A humanoid greeter's forearm swings on a pin between the two side plates of its upper arm.

- The plates are aluminium, 3 mm thick, with inner faces 64 mm apart and reamed 7 mm holes in line. The pin must keep them at that distance and hold them on.
- Two 6900 ball bearings (bore 10 mm, width 6 mm) carry the forearm. They sit 21 to 27 mm either side of the middle and must slide on. A loose spacer on the pin, 4.7 mm long, keeps each from sliding out to its plate.
- The elbow gear surrounds one bearing and pushes on it with up to 340 N.
- Motion: 0 to 100°, several hundred times a day, indoors.
- It must come apart with hand tools. Four are needed a year.

Bearings and plates set two diameters: 9.98 mm for a sliding fit in the bearings and 6.98 mm spigots for the reamed holes. The shoulders between them are 64 mm apart, so the pin itself spaces the plates.

Each spigot is 2.7 mm long in a 3 mm plate. A screw head therefore clamps the plate against the shoulder and not against the pin's end. Both ends are tapped M5, and the screws come out with a hex key.

The loaded bearing's centre is 8 mm from its plate, so the pin bends with 340 × 8 × 56 / 64 = 2,380 N mm, about 26 MPa with the tapped hole deducted. The spigot is the thin spot, with 1 mm of wall round the thread. It carries 298 N on 19 mm², or 16 MPa in mean shear. C45 steel bears both easily. The pin is turned between chuck and centre, which keeps its seats in line.

The model, in CadQuery:

```python
"""Elbow pin, along z from one spigot's end; its middle is at z = 34.7."""

import cadquery as cq

PITCH = 0.8  # M5
EDGE = 0.4  # chamfer on turned edges
ARM_W = 64
PIN_THREAD = 11
ELBOW_SPIGOT = 7
SPIGOT_L = 2.7
LENGTH = ARM_W + 2 * SPIGOT_L


def tapped(m, depth):
    """A blind hole that ends in the drill's point."""
    d = round(m - PITCH, 1)
    drill_depth = depth + 3 * PITCH
    return (
        cq.Workplane("XZ")
        .polyline([
            (0, 0),
            (m / 2, 0),
            (m / 2, depth),
            (d / 2, depth),
            (d / 2, drill_depth),
            (0, drill_depth + 0.3 * d),
        ])
        .close()
        .revolve(360, (0, 0), (0, 1))
    )


def turned(d, length, z=0):
    """A round bar along z with both ends chamfered."""
    return (
        cq.Workplane("XY", origin=(0, 0, z))
        .circle(d / 2)
        .extrude(length)
        .faces("<Z or >Z")
        .edges()
        .chamfer(EDGE)
    )


def make_elbow_pin():
    hole = tapped(5, PIN_THREAD)
    return (
        turned(ELBOW_SPIGOT - 0.02, LENGTH)
        .union(turned(9.98, ARM_W, SPIGOT_L))
        .cut(hole)
        .cut(hole.mirror("XY", (0, 0, LENGTH / 2)))
    )


result = make_elbow_pin()
```
